Lid for a stovetop kettle, 200,000 a year. Datum: the centre of its seat, a flat ring on the kettle from 54.5 to 57.7 mm radius.

Inside the seat is a throat of 52 mm radius, 9 mm deep, with open space below. The lid must find it easily, close it against steam at 250 Pa, stay in while pouring and come off at 5 to 25 N. Handle brackets and their rivets stay outside 65 mm radius.

A whistle is clamped through the lid's centre by a 4 mm screw, between spacers 10 mm across. Below hangs a cup of 18 mm radius with four 6.5 mm holes at 11 mm radius, which need matching holes here. Two opposite tabs on its rim, 4 mm wide and 0.8 mm thick, midway between holes, must locate it. Above sits a cover of 20 mm radius, which needs a flat face.

A thin steel skirt can act as its own spring, so this lid needs no gasket. It is 304 stainless, 0.4 mm thick: a domed cup is drawn and pierced, then the rim is rolled out, the skirt tapered and two pips pressed.

The rim, 58.5 mm in radius, covers the seat and clears the brackets. The skirt has 0.2 mm of play in the throat. It is 14 mm deep and 1.5 mm smaller in radius at its edge, so it finds the mouth.

The pips are centred 9.3 mm down, just past the throat's edge, and reach 0.25 mm beyond its radius. They spring the skirt oval. I estimate a pull of 13 N, to be tested. Steam lifts with only 250 Pa on the mouth's area, 2.1 N.

The top is flat to 21.7 mm radius for the cover. It has the screw's 4.5 mm hole, four 6.5 mm whistle holes, and two slots of 4.5 x 1.4 mm that take the cup's tabs and keep the holes in line.

CAD program (FreeCAD, mm):

```python
"""Lid. The rim is rolled out of the skirt, the skirt is tapered, and the pips are pressed into it."""

import math
import FreeCAD as App
import Part
from FreeCAD import Vector

MOUTH_R, THROAT = 52, 9  # the mouth is drawn inward
LID_R, LID_H, LID_DOME = 58.5, 17, 105
LID_T = 0.4
SKIRT_R, SKIRT, LEAD_IN = MOUTH_R - 0.2, 14, 1.5  # a closed skirt, which tapers to find the mouth
LID = [(SKIRT_R - LEAD_IN, -SKIRT, 0), (SKIRT_R - 10, -3.5, 10), (SKIRT_R + 1.5, -1.5, -1.5), (LID_R - 1, 1, 1),
       (0, -85.7, LID_DOME), (21.7, LID_H - 3, 3), (0, LID_H, 0)]
PIPS, PIP_R, PIP_Z = 2, 4, -THROAT - 0.3  # the pips click just past the throat's edge
PIP_BITE = 0.25  # drawn unloaded, and struck to a gauge: two pips spring the skirt oval by so much, which is more than pips and throat stray together
JETS, JET_D, JET_R = 4, 6.5, 11  # 133 mm2: a boil of 2 kW lifts the water in the spout by 16 to 27 mm, and the lip is 37 above a fill of 2.5 L
CUP_R, CUP_T = 18, 0.8
TAB_W = 4
KEY_L, KEY_W, KEY_CORNER, KEY_R = TAB_W + 0.5, CUP_T + 0.6, 0.25, CUP_R - CUP_T / 2 - 0.05
KNOB_HOLE = 4.5
ORIGIN = Vector(0, 0, 0)
ALONG_X = Vector(1, 0, 0)
ALONG_Z = Vector(0, 0, 1)


def tangents(rows, left=0):
    """The straights of a course, each as its two ends, moved to the left."""
    straights = []
    for (x0, y0, r0), (x1, y1, r1) in zip(rows, rows[1:]):
        way = math.atan2(y1 - y0, x1 - x0) - math.asin((r1 - r0) / math.hypot(x1 - x0, y1 - y0))
        right = Vector(math.sin(way), 0, -math.cos(way))
        straights.append((Vector(x0, 0, y0) + right * (r0 - left), Vector(x1, 0, y1) + right * (r1 - left)))
    return straights


def course(rows, left=0):
    """The points of a course: the ends of its straights, with the middle of an arc between each two."""
    straights = tangents(rows, left)
    points = list(straights[0])
    for (a, b), (c, d), (x, y, r) in zip(straights, straights[1:], rows[1:]):
        outward = ((b - a).normalize() - (d - c).normalize()).normalize()
        points += [Vector(x, 0, y) + outward * abs(r - left), c, d]
    return points


def trace(points):
    """The edges of a course, from its first point on."""
    edges = [Part.makeLine(points[0], points[1])]
    for start, middle, end, after in zip(points[1::3], points[2::3], points[3::3], points[4::3]):
        edges += [Part.Arc(start, middle, end).toShape(), Part.makeLine(end, after)]
    return edges


def turned(edges):
    """The solid of a closed section, spun about Z."""
    return Part.Face(Part.Wire(edges)).revolve(ORIGIN, ALONG_Z, 360)


def spun(rows, wall):
    """A round shell; the course is its outer face."""
    near, far = course(rows), course(rows, wall)[::-1]
    return turned(
        trace(near)
        + [Part.makeLine(near[-1], far[0])]
        + trace(far)
        + [Part.makeLine(far[-1], near[0])]
    )


def ring(shape, start, count):
    """Copies of a shape, evenly spaced about Z."""
    return [shape.rotated(ORIGIN, ALONG_Z, start + i * 360 / count) for i in range(count)]


def whistle_holes():
    """The screw's hole and the jets, alike in cup and lid."""
    jet = Part.makeCylinder(JET_D / 2, LID_H, Vector(JET_R, 0, 0))
    return [Part.makeCylinder(KNOB_HOLE / 2, LID_H)] + ring(jet, 180 / JETS, JETS)


def pierced_lid(rows):
    """A shell along that course, with the whistle's holes."""
    key = Part.makeBox(KEY_W, KEY_L, LID_H, Vector(KEY_R - KEY_W / 2, -KEY_L / 2, 0))
    upright = [e for e in key.Edges if abs(e.Vertexes[0].Z - e.Vertexes[-1].Z) > LID_H / 2]
    key = key.makeFillet(KEY_CORNER, upright)
    return spun(rows, LID_T).cut(whistle_holes() + ring(key, 0, 2))


def pips(radius):
    pip = Part.makeSphere(radius, Vector(MOUTH_R + PIP_BITE - PIP_R, 0, PIP_Z), ALONG_X)
    return Part.makeCompound(ring(pip, 90, PIPS))


# the room inside
inside = course(LID, LID_T)
edge = inside[0]
floor = Vector(0, 0, edge.z)
room = turned(trace(inside) + [Part.makeLine(inside[-1], floor), Part.makeLine(floor, edge)])

lid = pips(PIP_R).cut(room).fuse(pierced_lid(LID)).cut(pips(PIP_R - LID_T))

result = lid
Part.show(result)
```
